A navigation lidar has to look past the corner of a field robot, along the end wall and the side wall at once. We need its bracket for one hand, 40 a year.

Datum: the outer screw pilot in the end wall. A second pilot lies 30 mm inboard at the same height; both are for 4.8 mm tapping screws. The wall is 2 mm steel and ends 12 mm outboard of the datum at the robot's rear, and 15 mm at its front.

The lidar weighs 265 g and has a base of 65 × 65 mm with two M4 threads 48 mm apart, in line with the wall. Its dome begins 36 mm above the base. Its centre belongs 42 mm outboard of the datum and 42 mm out from the wall, with its base 23 mm below the datum. It must sit level and free to see upward and outward. Expect rain, mud and jolts of 5 g.

The lidar stands mostly beyond the wall's edge, so the bracket must reach sideways as well as outward. A single fold does both: an upright tab against the wall and a level shelf under the lidar, each 120 mm wide. The tab runs on past the end of the wall and stiffens the overhanging part of the shelf.

It is 3 mm DC01, laser cut, folded and painted. The shelf reaches 78 mm from the wall, 3.5 mm beyond the lidar's base. At 5 g the lidar weighs 13 N and the shelf itself 10 N. Only about 54 mm of the tab's width lies on the wall, and over that width alone they bend the fold by about 12 MPa. That is still little; the thickness is there for a steady view and for knocks.

The tab is 38 mm high and has two 5.5 mm holes, 12 mm below its upper edge. That edge lies 35 mm above the shelf, 1 mm below the lidar's dome. Two 4.5 mm holes in the shelf take the lidar's screws from below.

The four free corners of shelf and tab are rounded to 10 mm, and all edges are broken by 0.5 mm before painting. The outboard corners stand more than 60 mm past the side wall and 1.34 m above the ground, where square ones could cut a person who walks by. The rounding leaves the whole of the lidar's base on the shelf.

The model, in CadQuery:

```python
"""Right lidar bracket."""

import cadquery as cq

LIDAR_X, LIDAR_OUT, LIDAR_Z, LIDAR_PITCH = 1094, 42, 1345, 48
LIDAR_TAB_XS, LIDAR_TAB_Z, BRACKET_T, BRACKET_R = (1022, 1052), 1368, 3, 10
CLEAR = {3: 3.4, 4: 4.5, 4.8: 5.5, 5: 5.5, 6: 6.6, 8: 9, 10: 11, 12: 13.5}


def about(size, middle=0):
    return middle - size / 2, middle + size / 2


def make_right_lidar_bracket():
    """x across the robot from its middle, y up from the ground, z out from the end wall's face.

    On the right bracket the brief's datum is (1052, 1368, 0), and outboard is +x: to the right as one faces the wall.
    """
    x0, x1 = LIDAR_TAB_XS[0] - 12, LIDAR_X + 36
    top, out = LIDAR_TAB_Z + 12, LIDAR_OUT + 36
    inner, outer = BRACKET_T, 2 * BRACKET_T  # bend radii
    part = (
        cq.Workplane("YZ", origin=(x0, 0, 0))
        .moveTo(top, 0)
        .lineTo(LIDAR_Z + inner, 0)
        .tangentArcPoint((-outer, outer))
        .lineTo(LIDAR_Z - BRACKET_T, out)
        .lineTo(LIDAR_Z, out)
        .lineTo(LIDAR_Z, BRACKET_T + inner)
        .tangentArcPoint((inner, -inner))
        .lineTo(top, BRACKET_T)
        .close()
        .extrude(x1 - x0)
    )
    # The free corners of tab and shelf, where people walk by; the broken edges are left undrawn
    part = part.edges("|Z and >Y").fillet(BRACKET_R)
    part = part.edges("|Y and >Z").fillet(BRACKET_R)

    tab_holes = (
        cq.Workplane("XY")
        .pushPoints([(x, LIDAR_TAB_Z) for x in LIDAR_TAB_XS])
        .circle(CLEAR[4.8] / 2)
        .extrude(BRACKET_T)
    )
    shelf_holes = (
        cq.Workplane("XZ", origin=(0, LIDAR_Z, 0))
        .pushPoints([(x, LIDAR_OUT) for x in about(LIDAR_PITCH, LIDAR_X)])
        .circle(CLEAR[4] / 2)
        .extrude(BRACKET_T)
    )
    return part.cut(tab_holes).cut(shelf_holes)


result = make_right_lidar_bracket()
```
